This body carries one motor-driven vacuum nozzle, which slides up and down on a rotating star. Heights run up the nozzle's axis from its tip.

On the axis sit two 3 x 7 x 3 bearings, at 10.5 and 22.8 mm, a 6.96 mm stator between them, and a cap with a 7.01 mm spigot at 27.2 mm. Toward the star's centre, 6.5 mm from the axis, lies a 3 mm wide rail, from 7.5 to 33.5 mm, with M1.6 threads at 21.2 and 31 mm. Its fixed carriage is 6.4 mm wide, spans 8 to 19.5 mm and starts 7.3 mm from the axis. The body must hang on it after dropping 14.2 mm.

Outward, a roller on a 2 mm pin starts 8.9 mm out at 14 mm height, its axis sloping 23° down. It may see 24 N. A flat lead is bonded 5 mm out, at 23 to 29 mm. Neighbouring axes are 8.9 mm apart at 27.2 mm. Yearly: 16,000.

Neighbours decide the barrel. With axes 8.9 mm apart at its top, an 8.6 mm barrel leaves about 0.3 mm between units and a wall of 0.8 mm round the 7.02 mm bore.

At 16,000 a year the shape is die-cast in A380, with a slide for the bore. The bearing seat, rail groove and holes are then machined. The reamer runs out in an undercut above a 0.7 mm lip, on which the lower bearing stands.

The rail lies in a 3.02 mm groove, which aims it. A 3.2 mm hole through the barrel gives access to its lower screw and lets the motor leads out. The groove splits the top of the spine into two claws at 33.7 mm; they meet the carriage after 14.2 mm.

A 4.4 mm boss holds the roller pin in a reamed hole 3 mm deep. At 24 N, 1.25 mm from the boss, the pin bends at 38 MPa. A 1 mm horn carries the lead.

The part in OpenSCAD (millimetres):

```openscad
// Segment body.

$fn = 96;
eps = 0.01;

TILT = 23;  // the star's axis from the vertical, and half the angle of the nozzles' cone
TIP_R = 39;  // circle of the nozzle tips
TIP_H = 12;  // the pick nozzle's tip over the board that is being populated
OVERTRAVEL = 1.5;
STROKE = TIP_H + OVERTRAVEL;
BUFFER_ROOM = 0.7;  // beyond that stroke, for a Z buffer to give in

CLEAR = 1.8;  // clearance hole of the M1.6 rail screws
REAM_OUT = 0.5;  // drilled below a blind reamed hole
REAM_STOCK = 0.2;
POINT = 0.5 / tan(59);  // a drill's point, in diameters
LEAD = 0.3;  // the tools start this far above the surface

ROLLER_BORE = 2;  // bearing 682
ROLLER_H = 16.4;
BODY_D = 8.6;
BODY_LOW = 9.8;
BODY_TOP = 27.2;
BARREL_BORE = 7.02;
LIP_D = 5.6;
LIP_TOP = 10.5;
LEAD_IN = 0.2;
UNDERCUT_D = 7.2;  // the reamer of the bearing seat runs out in it, above the lip
UNDERCUT_W = 0.7;
SPINE_N = -6.5;  // the rail's seat
SPINE_W = 5;
SPINE_FRONT = -4;
RAIL_W = 3;
RAIL_SCREWS = [21.2, 31];
CARRIAGE_L = 11.5;
CARRIAGE_S = 8;
RAIL_HEAD_N = -5.6;
RAIL_HEAD_D = 3.2;
GUIDE_PLAY = 0.02;
SPINE_BACK = SPINE_N - 0.5;
DROP = STROKE + BUFFER_ROOM;  // a segment that nothing holds up hangs on its carriage, by two claws at the top of its spine
STOP_N = -8.3;
STOP_S = CARRIAGE_S + CARRIAGE_L + DROP;
SPINE_TOP = STOP_S + 1.5;
// the flex lead's stiffened end is bonded to the horn: x (outward) from and to, z from and to
HORN_INNER = 4;
HORN_OUTER = 5;
HORN_LOW = 23;
HORN_HIGH = 29.3;
HORN_R = 0.4;
BOSS_D = 4.4;
BOSS_L = 6.5;
BOSS_R = 41.2;
PIN_DEPTH = 3;

// Its z is the radius from the star's axis.
module on_roller_axis() {
    rotate([0, TILT, 0])
        translate([-TIP_R, 0, ROLLER_H])
            rotate([0, 90, 0])
                children();
}

// A flat-bottomed hole along -x, from x0 to x1 at height z.
module hole_inward(x0, x1, z, d) {
    translate([x0 + LEAD, 0, z])
        rotate([0, -90, 0])
            cylinder(d = d, h = x0 + LEAD - x1);
}

// A blind reamed hole down along -z, which ends in the drill's point.
module reamed_hole(d, depth) {
    core = d - REAM_STOCK;
    deep = depth + REAM_OUT;
    rotate([180, 0, 0])
        rotate_extrude()
            polygon([
                [0, -LEAD], [d / 2, -LEAD], [d / 2, depth],
                [core / 2, depth], [core / 2, deep], [0, deep + POINT * core]
            ]);
}

module spine_profile() {
    polygon([
        [SPINE_BACK, BODY_LOW], [0, BODY_LOW], [0, HORN_LOW],
        [HORN_OUTER, HORN_LOW], [HORN_OUTER, BODY_TOP],
        [SPINE_FRONT, BODY_TOP], [SPINE_FRONT, SPINE_TOP],
        [STOP_N, SPINE_TOP], [STOP_N, STOP_S], [SPINE_BACK, STOP_S]
    ]);
    hull() {
        translate([HORN_INNER, HORN_LOW])
            square([HORN_OUTER - HORN_INNER, 1]);
        for (x = [HORN_INNER + HORN_R, HORN_OUTER - HORN_R])
            translate([x, HORN_HIGH - HORN_R])
                circle(HORN_R);
    }
}

// Barrel, spine with its stop, horn and roller boss.
module segment_blank() {
    translate([0, 0, BODY_LOW])
        cylinder(d = BODY_D, h = BODY_TOP - BODY_LOW);
    rotate([90, 0, 0])
        linear_extrude(SPINE_W, center = true)
            spine_profile();
    on_roller_axis()
        translate([0, 0, BOSS_R - BOSS_L])
            cylinder(d = BOSS_D, h = BOSS_L);
}

module body_bore() {
    rotate_extrude()
        polygon([
            [0, BODY_LOW - eps], [LIP_D / 2, BODY_LOW - eps], [LIP_D / 2, LIP_TOP],
            [UNDERCUT_D / 2, LIP_TOP], [UNDERCUT_D / 2, LIP_TOP + UNDERCUT_W],
            [BARREL_BORE / 2, LIP_TOP + UNDERCUT_W], [BARREL_BORE / 2, BODY_TOP - LEAD_IN],
            [BARREL_BORE / 2 + LEAD_IN, BODY_TOP], [BARREL_BORE / 2 + LEAD_IN, BODY_TOP + eps],
            [0, BODY_TOP + eps]
        ]);
}

module rail_groove() {
    width = RAIL_W + GUIDE_PLAY;
    translate([STOP_N - eps, -width / 2, BODY_LOW - eps])
        cube([SPINE_N - STOP_N + eps, width, SPINE_TOP - BODY_LOW + 2 * eps]);
}

module body_holes() {
    // lead and screw access
    hole_inward(BODY_D / 2, RAIL_HEAD_N, RAIL_SCREWS[0], RAIL_HEAD_D);
    // upper screw head
    hole_inward(SPINE_FRONT, RAIL_HEAD_N, RAIL_SCREWS[1], RAIL_HEAD_D);
    // rail screws
    for (s = RAIL_SCREWS)
        hole_inward(RAIL_HEAD_N, SPINE_N - eps, s, CLEAR);
    // roller pin
    on_roller_axis()
        translate([0, 0, BOSS_R])
            reamed_hole(ROLLER_BORE, PIN_DEPTH);
}

difference() {
    segment_blank();
    body_bore();
    rail_groove();
    body_holes();
}
```
